This part keeps a rising deck from moving sideways. It slides in a fixed bush and hangs from a plate under the deck.

Heights are from the bush's mounting face.

- Bush from 60 mm below to 60 mm above, with a PTFE-lined bore of 40 mm
- Hanging plate 15 mm thick, its top face at 188 mm with the deck down; hole 31 mm
- Stroke 100 mm; it must end when a 54 mm washer under this part meets the bush's lower end
- A second washer on top holds this part in the plate, with a little float; both washers are 12 mm thick and take M12 × 30 screws
- Side load 2.5 kN at the hanging plate
- The deck's slight tilt mustn't bend it
- Dusty hall; 240 a year

The stroke fixes the length. With the deck down, the foot must hang 100 below the bush's end, at −160. The top is at 188, so the rod is 348 long.

Ground, chromed 40 mm shafting suits the PTFE liners and resists rust, and only its ends need work. The upper end is turned to a 30 mm pin, 16 long. In the 15 mm plate with its 31 mm hole, that gives 1 mm of float and 0.5 of play all round, so the tilting deck can't bend the rod.

With the deck up, the plate's middle stands about 220 above the bush. The 2.5 kN then bends the rod with 0.55 kN·m, or 88 MPa at 40 mm diameter.

Both ends are tapped M12, 32 deep, for the washers' screws, which reach 18 in. Edges have 1 mm chamfers, so the rod enters its liners without cutting them.

CAD program (build123d, mm):

```python
"""Guide rod. Its foot lies on z = 0, which is 160 below the bush's mounting face with the deck down.
It hangs in the hanging plate (SADDLE) by a pin with play, so that the deck's slope doesn't bend it."""

from build123d import *

BEAM_Z = (70, 370)
STROKE = 100
TABLE = (2080, 340, 15)
TABLE_TOP = BEAM_Z[1] + TABLE[2]
JACK_TOP = 160
JACK_PLATE = (400, 230, 24)
JACK_SHIM = 1
JACK_Z = TABLE_TOP + JACK_SHIM + JACK_PLATE[2]
GUIDE_D = 40
GUIDE_BUSH = (56, 60)
DECK_PAD = (100, 26, 28)
SEAT_Z = JACK_Z + JACK_TOP + DECK_PAD[2]
SADDLE = (370, 170, 15)
ROD_PIN = 30
ROD_FLOAT = 1
ROD_FOOT = JACK_Z - GUIDE_BUSH[1] - STROKE
ROD_L = SEAT_Z - ROD_FOOT
ROD_HOLE = 32
CUT = Mode.SUBTRACT


def boss(d, z0, z1, at=((0, 0),), plane=Plane.XY, mode=Mode.ADD):
    """Cylinders from z0 to z1 above a plane."""
    with Locations(*[plane.location * Pos(x, y, (z0 + z1) / 2) for x, y in at]):
        Cylinder(d / 2, abs(z1 - z0), mode=mode)


def bore(d, z0, z1, at=((0, 0),), plane=Plane.XY):
    boss(d, z0, z1, at, plane, CUT)


ROD_SHOULDER = ROD_L - SADDLE[2] - ROD_FLOAT

with BuildPart() as rod:
    boss(GUIDE_D, 0, ROD_SHOULDER)
    chamfer(rod.edges().filter_by(GeomType.CIRCLE), 1)
    boss(ROD_PIN, ROD_SHOULDER, ROD_L)
    chamfer(rod.edges().group_by(Axis.Z)[-1], 1)
    bore(12, 0, ROD_HOLE)
    bore(12, ROD_L - ROD_HOLE, ROD_L)

result = rod.part
```
